Right rear corner of a toy car: we want a red mesh-look panel there. It's only for looks, but it has to survive reversing into walls, and water.

x is to the right of the car's middle, y forward of the rear axle, z up from the hull's seam. At the seam the upper hull's tail curves from y -25 at x 22 to y -18.3 at x 52, where its corner is rounded to a 3 mm radius. On it a band from x 20.5 to 38.5 stands 1.5 to 3 mm proud, and a ridge from x 41 to 45.5 stands 1.2 proud. The lower hull has a lip at the seam, 1.5 proud, and comes off downward. Fix the panel to the upper hull only. The bumper reaches x 18.6 at z 1 and x 21.7 at z -6. The track's housing starts at x 54. Stay ahead of y -36. 100,000 a year.

The panel covers an untidy place: a curved tail with a band, a ridge and the seam's lip. I let its front face ignore all that and follow one smooth bow, from about y -31 near the bumper to about -21.5 at the outside. The back is cut to the hull's steps, with a slot for the lip. The steps then locate the panel while its cement sets on the upper hull.

The slot runs on down through the panel's lower edge, 1.8 mm out from the upper hull all the way. A back cut tight to the lower hull would reach up to 0.5 mm in under the lip, and the lower hull couldn't drop straight off. The slot leaves about 1.3 mm of plastic at its thinnest place. Above the seam the outer border follows the hull's 3 mm radius; cut for a sharp corner, it would stand up to 0.8 mm off. The notches over the band and the ridge have 0.15 mm of play a side and 1° of draft, because with an exact match ordinary moulding tolerances could keep the panel from seating.

The outline runs from x 22 to 51.7 and z -4.6 to 7.6. The inner edge slants to keep clear of the widening bumper.

The mesh isn't pierced. Its field is sunk 0.7 mm, with diamond pits another 0.4 mm deep at 2.4 mm pitch. They are cut in the mould's cavity and cost nothing per piece. The pits' sides have 5° of draft; without it they would drag in the mould. Behind the pits 1.2 mm of plastic is left, and the back is hollowed inside a 1.5 mm border to avoid sink marks. Injection-moulded red ABS needs no paint.

The part in FreeCAD (millimetres):

```python
"""Right grille."""

import math
import FreeCAD as App
import Part
from FreeCAD import Vector

DRAFT = 0.7
HULL_HALF, DECK_EDGE_R = 52, 3
TAIL = -40
RIM_Z, LEDGE_Z = -1.2, 0.1  # the upper rim dips into the lower hull's groove; its band and ridge stop just above the lip
DECK_KEEL = [(-26.5, RIM_Z), (-24.6, 12), (-19.3, 24), (-9.3, 33.6), (5, 38.8), (23, 40.2), (55, 38.3), (100, 35.4), (141, 37.8), (160, 36.5), (175, 28.8), (183, 14.3), (185, RIM_Z)]
DECK_SIDE = [(-18.3, RIM_Z), (-17, 9), (-13.6, 17.8), (-6, 24.8), (5.5, 29), (23, 30.5), (55, 29.3), (100, 27.3), (140, 29.8), (156, 28.8), (168.5, 23.4), (175.2, 11.8), (177, RIM_Z)]
LIP_OUT = 1.5
BAND_X = (20.5, 38.5)
BAND_INNER = [(-26.8, LEDGE_Z), (-25.7, 11), (-22.3, 22), (-15.5, 31), (-5, 37.3), (8, 41.7), (19, 43.3), (29, 43), (40, 40.3), (49, 34.5)]
BAND_OUTER = [(-24.6, LEDGE_Z), (-23.5, 10), (-20.4, 19.5), (-14, 28), (-4, 34.3), (8, 38.4), (19, 40), (29, 39.8), (40, 37), (49, 31)]
RIDGE_X, RIDGE_RISE = (41, 45.5), 1.2
STEP_PLAY, STEP_DRAFT = 0.15, 1  # of the notches over the band and the ridge, on each side
SIDE_GRILLE = [(22, 7.5), (51.7, 7.6), (51.7, -2.6), (26.4, -4.6)]
SIDE_GRILLE_FIELD = [(25.4, 5.4), (48.6, 5.5), (48.6, -0.7), (28.4, -2.4)]
SIDE_GRILLE_FACE, GRILLE_TILT = [(18, -31.5), (39, -27.1), (55, -19.7)], 2  # (x, y) on the seam, and degrees that its top leans aft
FIELD_DEPTH, MESH_PITCH, MESH_PIT, MESH_DEPTH, MESH_DRAFT = 0.7, 2.4, 1.1, 0.4, 5


def slope(degrees):
    return math.tan(math.radians(degrees))


def polygon(points):
    return Part.makePolygon(points + points[:1])


def lines(points):
    return [Part.makeLine(a, b) for a, b in zip(points, points[1:])]


def ruled(*wires):
    """A solid ruled between outlines, whose flat sides are true planes."""
    faces = []
    for face in Part.makeLoft(list(wires), True, True).Faces:
        flat = all(side.Length - (side.Vertexes[-1].Point - side.Vertexes[0].Point).Length < 1e-7 for side in face.Edges)
        faces.append(Part.Face(polygon([v.Point for v in face.OuterWire.OrderedVertexes])) if flat else face)
    return Part.Solid(Part.Shell(faces))


def inset(points, by):
    """A flat polygon with each side moved inward."""
    ring = [Vector(x, y, 0) for x, y in points]
    hand = math.copysign(1, sum(a.cross(b).z for a, b in zip(ring, ring[1:] + ring[:1])))
    moved = []
    for a, p, b in zip(ring[-1:] + ring[:-1], ring, ring[1:] + ring[:1]):
        m, n = (Vector(-v.y, v.x, 0).normalize() * hand for v in (p - a, b - p))
        q = p + (m + n) * (by / (1 + m.dot(n)))
        moved.append((q.x, q.y))
    return moved


def lengthwise(outline, y0, y1, draft=DRAFT):
    """An (x, z) polygon at y0, drawn to y1."""
    end = inset(outline, abs(y1 - y0) * slope(draft))
    return ruled(polygon([Vector(x, y0, z) for x, z in outline]), polygon([Vector(x, y1, z) for x, z in end]))


def mesh_pits(field):
    """Centres of the diamond pits that fill a convex field."""
    inner = [Vector(x, y, 0) for x, y in inset(field, MESH_PIT * 0.75)]
    sides = [(a, b - a) for a, b in zip(inner, inner[1:] + inner[:1])]
    grid = [(i * MESH_PITCH / 2, j * MESH_PITCH / 2) for i in range(-40, 41) for j in range(-20, 21) if (i + j) % 2 == 0]
    return [(x, y) for x, y in grid if len({way.cross(Vector(x, y, 0) - a).z > 0 for a, way in sides}) == 1]


def diamond(u, v):
    r = MESH_PIT / math.sqrt(2)
    return [(u - r, v), (u, v - r), (u + r, v), (u, v + r)]


def spline(points, start, end, knots):
    """A cubic spline that passes each point at its knot, with the given derivatives at both ends."""
    t = [knots[0], *knots, knots[-1]]
    rows = [(0.0, points[0] + start * ((knots[1] - knots[0]) / 3))]  # each pole is value - factor * next pole
    for i in range(1, len(points) - 1):
        a, b, c, d, e = t[i - 1:i + 4]
        before = (d - c) ** 2 / ((d - a) * (d - b))
        after = (c - b) ** 2 / ((e - b) * (d - b))
        factor, value = rows[-1]
        pivot = 1 - before - after - before * factor
        rows.append((after / pivot, (points[i] - value * before) * (1 / pivot)))
    poles = [points[-1], points[-1] - end * ((knots[-1] - knots[-2]) / 3)]  # from the last to the first
    for factor, value in reversed(rows):
        poles.append(value - poles[-1] * factor)
    poles.append(points[0])
    curve = Part.BSplineCurve()
    curve.buildFromPolesMultsKnots(poles[::-1], [4] + [1] * (len(knots) - 2) + [4], knots, False, 3)
    return curve.toShape()


def arch(x, points, pattern, closed_aft=False):
    """A section along the hull: a spline through (y, z) points, closed by its chord. Sections of one loft share the spacing of pattern."""
    steps = [0.0]
    for a, b in zip(pattern, pattern[1:]):
        steps.append(steps[-1] + math.dist(a, b))
    spots = [Vector(x, y, z) for y, z in points]
    rise = math.copysign(1, points[1][1] - points[0][1])
    ways = [Vector(0, slope(2.5), rise), (spots[-1] - spots[-2]).normalize() if closed_aft else Vector(0, slope(2.5), -rise)]
    ways = [way * ((spots[i] - spots[j]).Length / abs(steps[i] - steps[j])) for way, (i, j) in zip(ways, ((1, 0), (-1, -2)))]
    corners = [spots[-1], Vector(x, spots[-1].y, spots[0].z), spots[0]] if closed_aft else [spots[-1], spots[0]]
    return Part.Wire([spline(spots, ways[0], ways[1], steps)] + lines(corners))


def swollen(points, by):
    """An arch made larger by so much at both ends and at its crown."""
    (tail, base), nose = points[0], points[-1][0]
    middle, height = (tail + nose) / 2, max(abs(z - base) for _, z in points)
    return [(middle + (y - middle) * (1 + by / (nose - middle)), base + (z - base) * (1 + by / height)) for y, z in points]


def deck(grow=0.0):
    """A body whose arches change with the square of the distance from the hull's middle."""
    sections = ((-HULL_HALF, DECK_SIDE), (0, DECK_KEEL), (HULL_HALF, DECK_SIDE))
    return Part.makeLoft([arch(x, swollen(points, grow), DECK_KEEL) for x, points in sections], True, False, False, 8)


def rounded_deck():
    body = deck()
    return body.makeFillet(DECK_EDGE_R, [e for e in body.Edges if abs(abs(e.CenterOfMass.x) - HULL_HALF) < 0.01 and e.CenterOfMass.z > 5])


def rim(out, z):
    """The tail of the upper hull's outline at the seam, moved outward."""
    half = HULL_HALF + out
    keel, side = DECK_KEEL[0][0], DECK_SIDE[0][0]
    sweep, y = (side - keel) / HULL_HALF ** 2 * half ** 2, keel - out
    left, right = Vector(-half, y + sweep, z), Vector(half, y + sweep, z)
    bow = Part.BezierCurve()
    bow.setPoles([left, Vector(0, y - sweep, z), right])
    return Part.Wire([bow.toShape()] + lines([right, Vector(half, 0, z), Vector(-half, 0, z), left]))


def step_room(xs, floor):
    """The room round a raised strip of the tail. It clears the strip's sides by STEP_PLAY at y = floor, and widens toward the hull."""
    more, lean = STEP_PLAY - (floor + 10) * slope(STEP_DRAFT), 20.5 * slope(DRAFT)
    x0, x1 = xs[0] - more, xs[1] + more
    return lengthwise([(x0, -0.5), (x1, -0.5), (x1 - lean, 20), (x0 + lean, 20)], -10, TAIL, STEP_DRAFT)


def band():
    """The raised band over the right rear shoulder, with play at its sides."""
    ends = zip((BAND_X[0] - 1, BAND_X[1] + 1), (BAND_INNER, BAND_OUTER))
    return ruled(*(arch(x, points, BAND_INNER, True) for x, points in ends)).common(step_room(BAND_X, -24.5))


def tail_skins():
    """The upper hull behind the right side grille, and a slot through which the lower hull's lip drops out."""
    slot = Part.Face(rim(LIP_OUT + 0.3, -6)).extrude(Vector(0, 0, 7))
    slot = slot.common(lengthwise([(0, -7), (60, -7), (60, 0.6), (0, 0.6)], -10, TAIL, STEP_DRAFT))
    return [rounded_deck(), band(), deck(RIDGE_RISE).common(step_room(RIDGE_X, -22)), slot]


def grille_face(behind, half=10):
    """All that lies ahead of the right side grille's bow, moved forward."""
    arc = [Vector(x, y + behind + half * slope(GRILLE_TILT), -half) for x, y in SIDE_GRILLE_FACE]
    corners = [arc[2], Vector(arc[2].x, 0, -half), Vector(arc[0].x, 0, -half), arc[0]]
    outline = Part.Wire([Part.Arc(*arc).toShape()] + lines(corners))
    return Part.Face(outline).extrude(Vector(0, -2 * half * slope(GRILLE_TILT), 2 * half))


def pit(x, z):
    """A cutter for one diamond pit, which narrows toward its bottom. A parabola finds the field's floor within 0.1 mm."""
    (a, ya), (b, yb), (c, yc) = SIDE_GRILLE_FACE
    rise = (yb - ya) / (b - a)
    bend = ((yc - yb) / (c - b) - rise) / (c - a)
    floor = ya + (x - a) * (rise + bend * (x - b)) - z * slope(GRILLE_TILT) + FIELD_DEPTH
    return lengthwise(diamond(x, z), floor - 0.6, floor + 1.4, MESH_DRAFT)


def make_right_grille():
    grille = lengthwise(SIDE_GRILLE, -33, -14, 0.6).common(grille_face(0))
    grille = grille.cut(lengthwise(inset(SIDE_GRILLE, 1.5), -14, -33, 0.6).common(grille_face(FIELD_DEPTH + MESH_DEPTH + 1.2)))
    for skin in tail_skins():
        grille = grille.cut(skin)
    grille = grille.cut(lengthwise(SIDE_GRILLE_FIELD, -33, -14).cut(grille_face(FIELD_DEPTH)))
    pits = Part.makeCompound([pit(*p) for p in mesh_pits(inset(SIDE_GRILLE_FIELD, 0.1))])
    grille = grille.cut(pits.cut(grille_face(FIELD_DEPTH + MESH_DEPTH)))
    return grille.removeSplitter()


result = make_right_grille()
Part.show(result)
```
